Inside a pool robot's polypropylene filter basket, a silicone flap lies over the inlet and has to lift with the stream and fall shut when the pump stops. This part holds the flap's rear edge down along its whole length. The flap is 196 mm long and 1.5 mm thick. Four 4 mm pegs stand up from the basket's floor through it, in one line, 28 and 84 mm either side of the middle, and rise 3 mm above the flap. The flap's rear edge is 6 mm behind that line and the inlet begins 10 mm in front of it. Nothing may come loose in years of chlorinated water. The quantity is 20,000 a year.

Polypropylene is the obvious choice, because the basket is polypropylene and the two can be welded. Screws would add metal and crevices for dirt. The strip is a 196 x 12 mm bar with four 4.4 mm holes for the pegs, whose tips are melted down over it. Holes of 4 mm would have no clearance, and 0.2% of uneven shrinkage over the 168 mm between the outer two pegs, which is 0.3 mm, would keep the strip from going on; 4.4 mm holes allow 0.4 mm.

The strip is 2.5 mm thick, so pegs that rise 3 mm above the flap stand only 0.5 mm proud of it. Such a tip holds 6 mm³, which makes a 6 mm head only 0.2 mm thick even in a hole without clearance, and here it would all go into the gap round the peg. The basket's designer is therefore asked for pegs that rise 5 mm above the flap instead of 3 mm. Their tips, 2.5 mm proud, fill the gap and leave a 6 mm head about 0.8 mm thick.

The thickness also keeps the bar straight over the 56 mm between pegs, so the flap cannot lift in between. The 12 mm width reaches from the flap's rear edge to 4 mm short of the inlet. The front edge is the line about which the flap bends, and it stays clear of the opening.

The corners are rounded at 3 mm. The part is a plain open moulding, gated at one end, with 1 degree of draft.

The part in FreeCAD (millimetres):

```python
"""Flap strip."""

import math
import FreeCAD as App
import Part
from FreeCAD import Vector

WALL = 2.5
DRAFT = 1.0
THROAT_X = 95
FLAP_PEGS = (-84, -28, 28, 84)
FLAP_PEG_D = 4


def slope(angle):
    return math.tan(math.radians(angle))


def outline(x, y, radius, height, inset=0.0):
    """A closed rounded outline reaching x and y either side of the origin, moved inward by inset."""
    x, y, radius = x - inset, y - inset, radius - inset
    bends = []
    for cx, cy, start in (
        (x - radius, y - radius, 0),
        (radius - x, y - radius, 90),
        (radius - x, radius - y, 180),
        (x - radius, radius - y, 270),
    ):
        angles = [math.radians(start + a) for a in (0, 45, 90)]
        bends.append([Vector(cx + radius * math.cos(a), cy + radius * math.sin(a), height) for a in angles])
    edges = []
    for (start, middle, end), following in zip(bends, bends[1:] + bends[:1]):
        edges.append(Part.Arc(start, middle, end).toShape())
        edges.append(Part.LineSegment(end, following[0]).toShape())
    return Part.Wire(edges)


def bore(at, d, start, end):
    return Part.makeCylinder(d / 2, end - start, Vector(*at, start))


STRIP_W = 12
FLAP_X = THROAT_X + 3


def make_flap_strip():
    strip = Part.makeLoft([
        outline(FLAP_X, STRIP_W / 2, 3, 0),
        outline(FLAP_X, STRIP_W / 2, 3, WALL, WALL * slope(DRAFT)),
    ], True, True)
    return strip.cut([bore((x, 0), FLAP_PEG_D + 0.4, -1, 4) for x in FLAP_PEGS])  # room for uneven shrinkage; the melted tips fill it


result = make_flap_strip()
Part.show(result)
```
